- Rear side plate of a two-strand carton conveyor; it ties shafts, bars, guides and feet together.
- Datum: the lane's middle, at shaft height.
- Drive bearing at -1,030, with four M8 screws on a 96 mm circle, level with the shaft and straight above and below it. Midway between them, on the same circle, the gearmotor's own four M8 screws hold its torque arm, which lies flat on this plate's outer face; their heads, 14 mm across and 4.4 mm high, stand out of the arm toward the plate. The arm needs M5 at -945 and -925, height 46. Fixed M10 axle end at 1,030.
- Chain: outer radius 87 round each end; it returns in a raised path above height 12.
- M8 bars at -870, -452, 0, 400, 880, height 56. M6 bars at -700, -330, 340, 700, height 5.
- M5: guide brackets at -610, 138, 630, heights 28 and 62; feet at -485 and 445, ±18, height 14.
- Stop shafts in 14 mm bushes at -180 and 265, height 38.
- Bed top at -67.
- Load beyond the left foot: 80 N of gearmotor at 545 mm, and 152 N of cartons spread over that length.
- 60 a year.

The bed decides the outline. A plate as deep as the 82 mm end radius would reach 15 mm below the bed's top. So only the ends are round and deep, and the underside sweeps up to height -5 between them. The top edge at 82 stays 5 mm under the chain's surface, so cartons never rub on it.

I laser-cut it from 5 mm stainless, 2,224 mm long, with all holes in the same cut; the M5 threads are then tapped in a jig and the bush holes reamed. Five millimetres gives those threads enough depth without nuts.

Over the left foot the plate is 87 mm deep. The gearmotor and cartons give about 85 N m there, or 15 MPa through the screw holes.

Round the drive bearing, four 15 mm holes between the screw holes leave room for the heads of the gearmotor's own screws. The outline has a 0.25 mm chamfer for hands.

CAD program (CadQuery, mm):

```python
"""Carton back side."""

import math
import cadquery as cq

ROBOT_X = -20
SIDE_T = 5
BLOCK_SQUARE = 68
TORQUE_XS = (85, 105)
TORQUE_Z = 46
HEAD_ROOM = 15
WHEEL_R = 78
SPACER = 20
STRIP_T = 12
RETURN_D = 16
BEARER_XS = (ROBOT_X - 465, ROBOT_X + 465)
CARTON_HALF = 1030
SIDE_R = 82
SIDE_LOW = -5
SIDE_SWEEP = 330
CHAIN_LOW = 12
CARTON_SPACERS = (-870, -452, 0, 400, 880)
RETURN_XS = (-700, -330, 340, 700)
CARTON_FOOT_Z = 14
GUIDE_XS = (-610, 138, 630)
GUIDE_HOLE_ZS = (28, 62)
STOP_HOLE = 14
STOP_XS = (-180, 265)
STOP_Z = 38
CLEAR = {3: 3.4, 4: 4.5, 5: 5.5, 6: 6.6, 8: 9, 10: 11, 12: 13.5, 16: 17.5}
EDGE_BREAK = 0.25  # on sheet edges that a hand meets
SIDES = (-1, 1)


def square(side):
    return [(s * side / 2, t * side / 2) for s in SIDES for t in SIDES]


SPACER_Z = WHEEL_R - STRIP_T - SPACER / 2
DIAMOND_R = BLOCK_SQUARE / math.sqrt(2)
BLOCK_DIAMOND = [(DIAMOND_R, 0), (0, DIAMOND_R), (-DIAMOND_R, 0), (0, -DIAMOND_R)]
RETURN_Z = CHAIN_LOW - RETURN_D / 2


def teardrop(r, low, sweep):
    """Side view of the carton conveyor: round ends of radius r that sweep up into an underside at height low."""
    crest = CARTON_HALF - math.sqrt((r + sweep) ** 2 - (sweep - low) ** 2)
    touch_x = CARTON_HALF + (crest - CARTON_HALF) * r / (r + sweep)
    touch_z = (low - sweep) * r / (r + sweep)
    return (
        cq.Workplane("XZ")
        .moveTo(-CARTON_HALF, r)
        .lineTo(CARTON_HALF, r)
        .threePointArc((CARTON_HALF + r, 0), (touch_x, touch_z))
        .tangentArcPoint((crest, low), relative=False)
        .lineTo(-crest, low)
        .tangentArcPoint((-touch_x, touch_z), relative=False)
        .threePointArc((-CARTON_HALF - r, 0), (-CARTON_HALF, r))
        .close()
    )


side = (
    teardrop(SIDE_R, SIDE_LOW, SIDE_SWEEP)
    .extrude(-SIDE_T)
    .faces("<Y or >Y")
    .edges()
    .chamfer(EDGE_BREAK)
)

# the gearmotor's side
side = (
    side.pushPoints([(-CARTON_HALF, 0)])
    .hole(40)
    .pushPoints([(x - CARTON_HALF, z) for x, z in BLOCK_DIAMOND])
    .hole(CLEAR[8])
    .pushPoints([(x - CARTON_HALF, z) for x, z in square(BLOCK_SQUARE)])
    .hole(HEAD_ROOM)
    .pushPoints([(x - CARTON_HALF, TORQUE_Z) for x in TORQUE_XS])
    .hole(5)
)

side = (
    side.pushPoints([(CARTON_HALF, 0)])
    .hole(CLEAR[10])
    .pushPoints([(x, SPACER_Z) for x in CARTON_SPACERS])
    .hole(CLEAR[8])
    .pushPoints([(x, RETURN_Z + 1) for x in RETURN_XS])
    .hole(CLEAR[6])
    .pushPoints(
        [(x, z) for x in GUIDE_XS for z in GUIDE_HOLE_ZS]
        + [(x + t * 18, CARTON_FOOT_Z) for x in BEARER_XS for t in SIDES]
    )
    .hole(5)
    .pushPoints([(x, STOP_Z) for x in STOP_XS])
    .hole(STOP_HOLE)
)

result = side
```
